Design the pipe that takes hot refrigerant from a tee on the compressor's discharge to the top tube of the condenser.

Datum: the centre of the tee's upper mouth; x to the right, y to the rear, z up, in mm.

- The tee's mouth faces up. Its socket is 6 deep and 6.45 in bore.
- The condenser tube's mouth is at (50, 8.6, 167.75) and faces left. Its bore is 6.44.
- Each joint needs at least 5 of overlap.
- The unit's left wall is at x -11.
- Return bends of the condenser reach out to x 32, over the whole height beside the pipe.
- R134a vapour at up to 26 bar. The discharge pipe is clamped just below the tee, so little vibration arrives.
- Outdoor air, -40 to 55 °C.
- 2,000 a year.

Both sockets fit quarter-inch tube, so I take copper of 6.35 x 0.5 and bend it in one piece, with no joint between tee and condenser. At 26 bar the wall sees 2.6 x 5.35 / (2 x 0.5) = 14 MPa.

The pipe rises straight from the tee for 109 mm. That keeps it 7.8 from the wall and far from the return bends. At the top it turns right through 90° into the condenser's tube.

The two mouths are 8.6 out of line from front to rear. Instead of a tight offset with two bends, the last 59 mm of the rise leans back by about 8°. This costs one slight bend.

Both bends have a radius of 12, so one bending tool makes them. The ends go 6 into each socket, with about 0.1 of play for the braze.

The model, in build123d:

```python
"""Hot gas line.

The origin is the unit's: the brief's datum, the centre of the tee's upper mouth, lies at (-211, 126.625, 551). The axes point the same way.
"""

import math
from build123d import *

T = 1  # the condenser's end plate
SEAM = 0.5  # width of a sleeve's slit; this pipe has none
BACK = 164.5
CONDENSER_BACK = BACK - 2
TUBE_PITCH = 21
ROW_PITCH = TUBE_PITCH * math.sin(math.radians(60))
COIL_DEPTH = 2 * ROW_PITCH
COIL_X = -153
CONDENSER_Y, CONDENSER_Z, CONDENSER_TUBES = CONDENSER_BACK - COIL_DEPTH, 430, 14
TUBE_PROUD = 7
SOCKET = 6  # lap of a brazed joint
TUBE_END = COIL_X - T - TUBE_PROUD
LINE_D, LINE_WALL, LINE_BEND = 6.35, 0.5, 12  # 1/4 inch, which enters an expanded hairpin
DISCHARGE_X = -211
DISCHARGE_JOG = 660
TEE_Z = 540
TEE_ARM = 11
DRIER_Y = 119.8
DRIER_D = 20
BAND_REACH = 8.5
CLIP_SCREW_Y = DRIER_Y + DRIER_D / 2 + BAND_REACH
DISCHARGE_Y = CLIP_SCREW_Y - BAND_REACH - LINE_D / 2


def tube_rows(count, low_row):
    """The tubes of the front and the rear row, from the fin's lower front corner."""
    return [[((row + 0.5) * ROW_PITCH, (k + (0.25 if row == low_row else 0.75)) * TUBE_PITCH) for k in range(count)] for row in (0, 1)]


CONDENSER_ROWS = tube_rows(CONDENSER_TUBES, 1)
CONDENSER_CIRCUIT = sorted(CONDENSER_ROWS[0] + CONDENSER_ROWS[1], key=lambda tube: -tube[1])
CONDENSER_ENDS = [Vector(TUBE_END, CONDENSER_Y + y, CONDENSER_Z + z) for y, z in CONDENSER_CIRCUIT]


def tube_along(path, d, wall, slit=None):
    """slit: the side on which a sleeve is cut open."""
    with BuildSketch(Plane(path @ 0, x_dir=slit, z_dir=path % 0), mode=Mode.PRIVATE) as section:
        Circle(d / 2)
        if wall < d / 2:
            Circle(d / 2 - wall, mode=Mode.SUBTRACT)
        if slit:
            Rectangle(d, SEAM, align=(Align.MIN, Align.CENTER), mode=Mode.SUBTRACT)
    sweep(section.sketch, path)


def bent_tube(points, d, wall, radius, slit=None):
    with BuildLine(mode=Mode.PRIVATE) as path:
        FilletPolyline(*points, radius=radius)
    tube_along(path.wire(), d, wall, slit)


def into(end, x, lap=SOCKET):
    """The last corner and the end of a line that goes to this tube of a coil."""
    return [(x, end.Y, end.Z), (TUBE_END + lap, end.Y, end.Z)]


HOT_GAS_PATH = [(DISCHARGE_X, DISCHARGE_Y, TEE_Z + TEE_ARM - SOCKET), (DISCHARGE_X, DISCHARGE_Y, DISCHARGE_JOG), *into(CONDENSER_ENDS[0], DISCHARGE_X)]

with BuildPart() as line:
    bent_tube(HOT_GAS_PATH, LINE_D, LINE_WALL, LINE_BEND)

result = line.part
```
